This is the open side of a small boat winch, one a year, in spray. Measured from the spool's axis in the line's plane (x sideways, y aft, z up), it meets two frame ends at x 11, with 2.2 mm screws at y −16.25 and 32.75, z ±9, and the deck at z −1, which is open under the winch out to x 18 and from y −19.5 to 75.5, with M3 screws at x 23, y −8.5 and 25; it holds the spool's 10 mm bush, a 3 mm pivot pin at y 33, z 19.5, a 4 mm spring at x 7, y 18, and a microswitch against x 4 with screws at y 50.7 and 60.2, z 0. The sprung arm on that pivot rests at z 15 between y 7 and 21.5, pressing with up to 90 N, and must be stopped after rising 8.5 degrees at the front; its tail, 6 mm thick and level with the pivot, runs aft to y 52. Meanwhile the 0.6 mm line has to leave downward at y 17.

The neighbours meet this part at different depths, so I print it in PA12 and avoid a stack of brackets.

- The plate is 4 mm thick, with two feet, 7 mm thick, on the deck.
- A ledge 14.5 wide and 4 thick carries the arm. At worst the 90 N act at its tip, 7.5 mm out: 675 N mm on 39 mm³ is 17 MPa, and PA12 bears over 40. A shallow pocket in it seats the spring.
- The pivot's lug is 8 mm deep. Its blind hole, 2.9 mm wide and 6 deep, grips the 3 mm pin.
- A long seat reaches in to x 4 for the switch, and a post on it stops the arm's tail.
- A 2 mm eye, flared to 3.5 mm on both faces, keeps the line in place without chafing it.

The bush's hole is 10.2 mm. That play lets the bush be bonded while it sits on the spool, so the two line up.

CAD program (build123d, mm):

```python
"""Reel cheek."""

from collections import namedtuple
from math import cos, radians, tan
from build123d import *

X = Vector(1, 0, 0)
Z = Vector(0, 0, 1)
SIDES = (1, -1)  # the two ways along an axis
UP = (Align.CENTER, Align.CENTER, Align.MIN)
CLEAR = {2: 2.4, 2.5: 2.8, 3: 3.4, 4: 4.5}  # clearance holes, ISO 273 medium but for M2.5; the 2.4 also takes a 2.2 tapping screw
PITCH = {2: 0.4, 2.5: 0.45, 3: 0.5, 4: 0.7, 6: 0.75, 8: 1, 10: 0.75, 12: 1.5}  # of metric threads; from M6 on, fine ones
PILOT = {2.2: 1.8, 2.9: 2.4}  # for tapping screws
DECK_Z = 256
BOX_Y = (-214, 87)
BOX_MID = sum(BOX_Y) / 2
GUIDE_Y = 17  # from the spool's axis to where the line hangs
WINCH_Y = BOX_MID - GUIDE_Y
WINCH_Z = 257
REEL_T, REEL_Y, REEL_H, CHEEK_X, REEL_EAR_X, REEL_TIP_Y = 4, (-18.5, 35), 30, 11, 23, -34
REEL_WALL, REEL_EAR_T, GUIDE_Z, GUIDE_D, GUIDE_T = 4.5, 7, -13, 2, 3
SWITCH_PITCH = 9.5
SWITCH_L = 19.8
LEVER_AT = (-8.6, 7.6)
LEVER = (16, 0.3, 3.6)
LEVER_ROLLER = (4.8, 3.4)
LEVER_PRESSED, LEVER_EASED = 3.5, 11.5  # midway between switching and bottoming; just off its rest
ROLLER_AT = {angle: Vector(LEVER_AT) + Vector(LEVER[0], LEVER_ROLLER[1]).rotate(Axis.Z, angle) for angle in (LEVER_PRESSED, LEVER_EASED)}
SWITCH_REACH = {angle: at.Y + LEVER_ROLLER[0] / 2 for angle, at in ROLLER_AT.items()}
PIVOT_AT = (33, 19.5)
ARM_PIN_D = 3
ARM_PIN_GRIP = 0.1
PIVOT_LUG = (8, 8)
PIVOT_SEATS = (2.3, 6)
ARM_T = 6
ARM_TAIL = 16
ARM_SWING = 8.5
LEDGE_Y, LEDGE_T, LEDGES_X, SLACK_SEAT_X = (7, 21.5), 4, (-2.4, 3.5), 4
ARM_SPRING_AT = (7, 18)
ARM_SPRING_SEAT = 1
ARM_SPRING_ROOM = 4.6
SLACK_SWITCH = (PIVOT_AT[0] + ARM_TAIL + ROLLER_AT[LEVER_EASED].X, PIVOT_AT[1] - ARM_T / 2 - SWITCH_REACH[LEVER_EASED])
Drilled = namedtuple("Drilled", "at along d depth tap sink", defaults=(0, 0))


def aim(at, way, across=None):
    """A place whose z points that way."""
    return Location(Plane(origin=at, z_dir=way, x_dir=across))


def drill(holes):
    """Cuts holes in the piece in hand: plain, tapped (the core runs on under the thread), or with a 90 degree countersink."""
    for hole in holes:
        with Locations(aim(hole.at, hole.along)):
            Cylinder(hole.d / 2, hole.tap or hole.depth, align=UP, mode=Mode.SUBTRACT)
            if 0 < hole.tap < hole.depth:
                Cylinder((hole.d - PITCH[hole.d]) / 2, hole.depth, align=UP, mode=Mode.SUBTRACT)
            if hole.sink:
                Cone(hole.sink / 2, 0, hole.sink / 2, align=UP, mode=Mode.SUBTRACT)


def block(x0, x1, y0, y1, z0, z1, mode=Mode.ADD):
    with Locations(((x0 + x1) / 2, (y0 + y1) / 2, (z0 + z1) / 2)):
        Box(abs(x1 - x0), abs(y1 - y0), abs(z1 - z0), mode=mode)


REEL_SCREWS = [(0, WINCH_Y + REEL_TIP_Y + 2), *[(REEL_EAR_X, WINCH_Y + y) for y in (REEL_Y[0] + 10, REEL_Y[1] - 10)]]
CHEEK_SCREWS_Y = (REEL_Y[0] + REEL_WALL / 2, REEL_Y[1] - REEL_WALL / 2)
CHEEK_SCREWS = [(y, z) for y in CHEEK_SCREWS_Y for z in (-9, 9)]
SLACK_HOLES = [(SLACK_SWITCH[0] + s * SWITCH_PITCH / 2, SLACK_SWITCH[1]) for s in SIDES]
LEDGE_Z = REEL_H / 2

outer, deck, (switch_y, switch_z), stop = CHEEK_X + REEL_T, DECK_Z - WINCH_Z, SLACK_SWITCH, ARM_TAIL + 1
with BuildPart() as cheek:
    block(CHEEK_X, outer, *REEL_Y, -REEL_H / 2, REEL_H / 2)
    for x, y in REEL_SCREWS[1:]:
        block(outer, x + 5, y - WINCH_Y - 4.5, y - WINCH_Y + 4.5, deck, deck + REEL_EAR_T)
        drill([Drilled((x, y - WINCH_Y, deck), Z, CLEAR[3], REEL_EAR_T)])
    block(LEDGES_X[1], CHEEK_X, *LEDGE_Y, LEDGE_Z - LEDGE_T, LEDGE_Z)  # ledge of the slack arm, with its spring's seat
    drill([Drilled((*ARM_SPRING_AT, LEDGE_Z), -Z, ARM_SPRING_ROOM, ARM_SPRING_SEAT)])
    with BuildSketch(Plane.YZ.offset(CHEEK_X)):  # lug of its pivot
        with Locations((PIVOT_AT[0], (PIVOT_AT[1] + LEDGE_Z) / 2 + 1)):
            RectangleRounded(PIVOT_LUG[0], PIVOT_AT[1] - LEDGE_Z + 6, 2)
    extrude(amount=PIVOT_LUG[1])
    block(CHEEK_X, outer, REEL_Y[1], REEL_Y[1] + 7, switch_z - 4, switch_z + 4)
    block(SLACK_SEAT_X, CHEEK_X, REEL_Y[1] + 0.5, switch_y + SWITCH_L / 2, switch_z - 4, switch_z + 4)  # seat of the slack switch
    block(SLACK_SEAT_X + 1, CHEEK_X, PIVOT_AT[0] + stop - 4, PIVOT_AT[0] + stop, switch_z, PIVOT_AT[1] - ARM_T / 2 / cos(radians(ARM_SWING)) - stop * tan(radians(ARM_SWING)))  # stop of the arm's tail
    block(-3, CHEEK_X, GUIDE_Y - 3, GUIDE_Y + 3, GUIDE_Z - GUIDE_T / 2, GUIDE_Z + GUIDE_T / 2)  # the line's guide
    drill([Drilled((0, GUIDE_Y, GUIDE_Z + end * GUIDE_T / 2), -Z * end, GUIDE_D, GUIDE_T / 2, sink=3.5) for end in SIDES])
    drill([Drilled((SLACK_SEAT_X, *at), X, PILOT[2.2], CHEEK_X - SLACK_SEAT_X) for at in SLACK_HOLES])
    drill([Drilled((CHEEK_X, 0, 0), X, 10.2, REEL_T), *[Drilled((CHEEK_X, *at), X, CLEAR[2], REEL_T) for at in CHEEK_SCREWS]])
    drill([Drilled((CHEEK_X, *PIVOT_AT), X, ARM_PIN_D - ARM_PIN_GRIP, PIVOT_SEATS[1])])

result = cheek.part
```
